A plastic shin shell is too soft to pass a powered knee's torque down to the ankle. Design the stiffener that lies inside it.

- x is the distance below the knee. The shell's inner face, from the middle of the shin round to the outer side, is an arc of radius 45.6 mm over 50 deg, 6 mm flat, radius 93.6 over 37 deg, then flat.
- The shell has a calf band (x 87 to 153) and an ankle band (x 274 to 338), joined by a spine 84 mm wide down the front.
- Torque comes in on the outer side, 77 mm behind the shell's front, from a metal tongue with three M5 threads at x 104, 119 and 134.
- Peak: 16.5 N m, leaving as 89 N fore and aft at x 306.
- Inside the shell lie 4 mm of firm foam, cut out round the stiffener, then a soft liner and the leg, so no sharp or high edges.
- Sweat; 150 a year.

The torque enters at the side of the leg and has to leave at the front of the ankle, so the stay is one curved plate that wraps from one to the other. I cut it by laser from 4 mm 7075, roll it to the shell and drill it in a jig; a forming tool would not pay for 150.

On the side it is 46 mm wide, room for three M5 holes 15 mm apart and for about 2 mm of metal between the uppermost countersink and the plate's upper edge. At 44 mm only 0.5 mm would be left there, which could break out. Down the front it tapers from about 43 mm to 9 at x 312, following the falling moment. Where the front strip starts, 89 N × 146 mm = 13 N m on a section modulus of 120 mm³ gives about 110 MPa. The strip is worst near x 200, where it is 32 mm wide: 89 N × 106 mm = 9.4 N m on 69 mm³, its curve counted, gives about 137 MPa, against some 500 at yield. The turn from side to front also twists, so its corners have radii of 34 and 50 mm; that place should be tested first.

The screws are countersunk from the leg's side. Their heads stand 0.5 mm proud under the liner, so that the holes keep a cylindrical land.

Square edges would be too sharp to lie under the liner, so all are rounded by 0.5 mm while the blank is still flat; the model draws them square and gives the rounding as a note. Once drilled, the plate is anodised against sweat.

The model, in FreeCAD:

```python
"""Right shin stay."""

import math
import FreeCAD as App
import Part
from FreeCAD import Vector

CLEAR = {2: 2.2, 2.5: 2.9, 3: 3.4, 4: 4.5, 5: 5.5}
SUNK_HEAD = 2.24  # ISO 10642, in diameters
SHELL_SCREWS = [(104 + 15 * k, 0) for k in range(3)]
SHELL_SCREW_D = 5
SHELL_T = 2.4
SHIN_FRONT, SHIN_SIDE = 77, 15.3
SHIN_RUN = [(48, -50), 6, (96, -37), 40]  # each band is curved one way only
SHIN_WINGS = (-112, 142)  # inner and outer end, along the run
STAY_T = 4
BOND = 0.15
STAY_FACE = SHELL_T + BOND  # under the shell's face
STAY_OUTLINE = [(121, 95), (121, 141), (24, 154, 34), (5, 312, 4), (-5, 312, 4), (-22, 155, 50), (38, 106, 50)]  # the first corner leaves 2 mm beside the uppermost countersink
STAY_CORNER = 6
SHELL_SCREW_Z = 8.05  # the heads stand 0.5 proud under the liner, so that their holes keep a land


def outline(points, radius):
    """The edges of a polygon with rounded corners; a point's third number is a radius of its own."""
    corners = []
    for i, (x, y, *own) in enumerate(points):
        r = own[0] if own else radius
        corner = Vector(x, y, 0)
        before = (Vector(*points[i - 1][:2], 0) - corner).normalize()
        after = (Vector(*points[(i + 1) % len(points)][:2], 0) - corner).normalize()
        half = before.getAngle(after) / 2
        reach = r / math.tan(half)
        middle = corner + (before + after).normalize() * (r / math.sin(half) - r)
        corners.append((corner + before * reach, middle, corner + after * reach))
    edges = []
    for i, (a, m, b) in enumerate(corners):
        edges.append(Part.Arc(a, m, b).toShape())
        edges.append(Part.LineSegment(b, corners[(i + 1) % len(corners)][0]).toShape())
    return edges


def crossing(edge, u):
    """The parameter at which an edge of the flat pattern passes x = u."""
    a, b = edge.ParameterRange
    rising = edge.valueAt(b).x > edge.valueAt(a).x
    for _ in range(60):
        m = (a + b) / 2
        if (edge.valueAt(m).x < u) == rising:
            a = m
        else:
            b = m
    return (a + b) / 2


class Run:
    """The line that a sheet is bent along, in the XZ plane. It leaves its start toward +x; u is the length along it, lift the height over it."""

    def __init__(self, steps):
        self.legs = []  # u at the start, length, curvature, x, z, heading
        u, state = 0, (0, 0, 0)
        for step in steps:
            if isinstance(step, tuple):
                length, bend = step[0] * math.radians(abs(step[1])), math.copysign(1 / step[0], step[1])
            else:
                length, bend = step, 0
            self.legs.append((u, length, bend, *state))
            u, state = u + length, self.walk(*state, bend, length)
        # the first bend reaches as far behind the start as ahead of it
        _, length, bend, *state = self.legs[0]
        self.legs[0] = (-length, 2 * length, bend, *self.walk(*state, bend, -length))
        self.ends = self.legs[0][0], u

    @staticmethod
    def walk(x, z, heading, bend, length):
        if not bend:
            return x + length * math.cos(heading), z + length * math.sin(heading), heading
        to = heading + bend * length
        return x + (math.sin(to) - math.sin(heading)) / bend, z - (math.cos(to) - math.cos(heading)) / bend, to

    def at(self, u, y=0, lift=0):
        u0, _, bend, *state = max((leg for leg in self.legs if leg[0] <= u), default=self.legs[0])
        x, z, heading = self.walk(*state, bend, u - u0)
        return Vector(x - lift * math.sin(heading), y, z + lift * math.cos(heading))

    def band(self, y0, y1, lifts):
        """The bent sheet at an even width."""
        edges = [Part.LineSegment(*[self.at(u, y0, lift) for lift in lifts]).toShape() for u in self.ends]
        for u, length, bend, *_ in self.legs:
            for lift in lifts:
                a, m, b = [self.at(u + t * length, y0, lift) for t in (0, 0.5, 1)]
                edges.append((Part.Arc(a, m, b) if bend else Part.LineSegment(a, b)).toShape())
        return Part.Face(Part.Wire(Part.sortEdges(edges)[0])).extrude(Vector(0, y1 - y0, 0))

    def wrap(self, flat, lifts):
        """A flat pattern, drawn in (u, y), bent along the run. Its edges stay square to the sheet."""
        walls = []
        for edge in flat:
            first, last = edge.ParameterRange
            low, high = sorted([edge.valueAt(first).x, edge.valueAt(last).x])
            crossings = [crossing(edge, leg[0]) for leg in self.legs if low + 0.01 < leg[0] < high - 0.01]
            marks = sorted([first, last, *crossings])
            for t0, t1 in zip(marks, marks[1:]):
                points = [edge.valueAt(t0 + (t1 - t0) * k / 16) for k in range(17)]
                rails = []
                for lift in (lifts[0] - 0.5, lifts[1] + 0.5):
                    curve = Part.BSplineCurve()
                    curve.interpolate(Points=[self.at(p.x, p.y, lift) for p in points],
                                      Parameters=[float(k) for k in range(17)])
                    rails.append(curve.toShape())
                walls.append(Part.makeRuledSurface(*rails))
        ys = [v.Point.y for edge in flat for v in edge.Vertexes]
        pieces, _ = self.band(min(ys) - 5, max(ys) + 5, lifts).generalFuse(walls)
        return min(pieces.Solids, key=lambda part: part.Volume)


SHIN = Run(SHIN_RUN)
SHIN_MIDDLE = SHIN_SIDE - SHIN.at(-SHIN_WINGS[0]).x


def make_right_shin_stay():
    """Carries the knee's torque from the tongue round the shin and down to the ankle band.

    In the finished solid y is the distance below the knee (the brief's x), x runs from the middle of the shin to the outer side, and z forward from the shell's front.
    Not drawn: all edges are rounded by 0.5 on the flat blank, and the drilled plate is anodised.
    """
    stay = SHIN.wrap(outline(STAY_OUTLINE, STAY_CORNER), (-STAY_FACE - STAY_T, -STAY_FACE))
    side = Vector(1, 0, 0)
    head = SUNK_HEAD * SHELL_SCREW_D / 2
    tools = []
    for x, y in SHELL_SCREWS:
        foot = Vector(-SHIN_MIDDLE, x, y - SHIN_FRONT)
        tools.append(Part.makeCylinder(CLEAR[SHELL_SCREW_D] / 2, SHIN_SIDE, foot, side))
        tools.append(Part.makeCone(head + 1, head - 3, 4, foot + side * (SHELL_SCREW_Z - 1), side))
    for tool in tools:
        stay = stay.cut(tool)
    return stay


result = make_right_shin_stay()
Part.show(result)
```
